Players start a game of table football by dropping the ball through a hole in the side wall. This piece lines that hole, so that neither ball nor fingers touch the raw board.

- Ball: 32 mm. It must pass freely.
- Wall: 12 ± 0.2 mm thick, with a 40 mm hole.
- Outside, a snap collar covers the edge and must be held by this piece: 48 mm across, 4 mm high, with a lip 1.7 mm thick against the wall. The lip's bore is 38.5 mm, and 40.5 mm behind it.
- Fitted by hand from the inside, before the cabinet is closed.
- No load beyond the ball and a child's fingers.

We need 40,000 a year.

Nothing bears on this lining, so it is a cheap PP moulding that is simply snapped in. Its body is 39.75 mm across, loose in the 40 mm hole, and goes in by hand without a press.

The 36 mm bore gives the ball 4 mm of room. That leaves a thin tube, about 1 mm at the neck. On the inside a flange, 48 mm across and 2.5 mm thick, covers the edge of the board, and the bore's mouth is bevelled by 1 mm.

The outer end is slit into eight fingers, 12 mm long. On so wide a ring, fewer fingers would each be a deep arc and stiff to bend; eight are nearly flat. Their barbs are 39.5 mm across and spring in by 0.5 mm to pass the collar's lip. They stand 0.5 mm clear of the lip on a 12 mm wall, which takes up its tolerance.

CAD program (CadQuery, mm):

```python
"""Serving ring."""

from math import radians, tan
import cadquery as cq

BOARD = 12
SERVE_BORE = 36
SERVE_HOLE = 40
SERVE_FLANGE = 48
FLANGE_T, COLLAR_T, LIP_T, BARB, LEAD_IN, SLIT_W, SLIT_L = 2.5, 4, 1.7, 0.5, 1, 2, 12
BARB_PLAY = 0.25
NECK_PLAY = 0.15
LATCH_PLAY = 0.5
WALL = 2
DRAFT = 1
BARB_Z = BOARD + LIP_T + LATCH_PLAY


def turned(*points):
    """A solid of revolution about Z through (radius, height) points."""
    return cq.Workplane("XZ").polyline(points).close().revolve(360, (0, 0, 0), (0, 1, 0))


def lean(height, angle=DRAFT):
    return height * tan(radians(angle))


SERVING_RING = (SERVE_BORE, SERVE_HOLE, SERVE_FLANGE, -BARB_PLAY)


def bush_body(bore, hole, flange, tight):
    """A flange on the wall's inner face (z = 0), a seat so much larger than the hole, and a barb. The bore is narrowest at the flange."""
    seat, r, tip = (hole + tight) / 2, hole / 2 - BARB_PLAY, BOARD + COLLAR_T
    neck = r - BARB - NECK_PLAY
    return turned((bore / 2, LEAD_IN - FLANGE_T), (bore / 2 + LEAD_IN, -FLANGE_T), (flange / 2 - 1, -FLANGE_T), (flange / 2, -1.5),
                  (flange / 2, 0), (seat, 0), (seat, BOARD - 3), (neck, BOARD), (neck, BARB_Z), (r, BARB_Z), (r, BARB_Z + 0.3),
                  (neck, tip), (bore / 2 + lean(tip + FLANGE_T, DRAFT / 2), tip))


def bush(bore, hole, flange, tight, fingers):
    """Slit into fingers, whose barbs snap behind the collar."""
    part = bush_body(bore, hole, flange, tight)
    tip = BOARD + COLLAR_T
    top, bottom = SLIT_W / 2, SLIT_W / 2 - lean(SLIT_L)
    slit = (
        cq.Workplane("YZ", origin=(hole / 2 - 2 * WALL, 0, 0))
        .polyline([(-bottom, tip - SLIT_L), (bottom, tip - SLIT_L), (top, tip), (-top, tip)])
        .close()
        .extrude(4 * WALL)
    )
    for i in range(fingers):
        part = part.cut(slit.rotate((0, 0, 0), (0, 0, 1), (180 + 360 * i) / fingers))
    return part


result = bush(*SERVING_RING, 8)
```
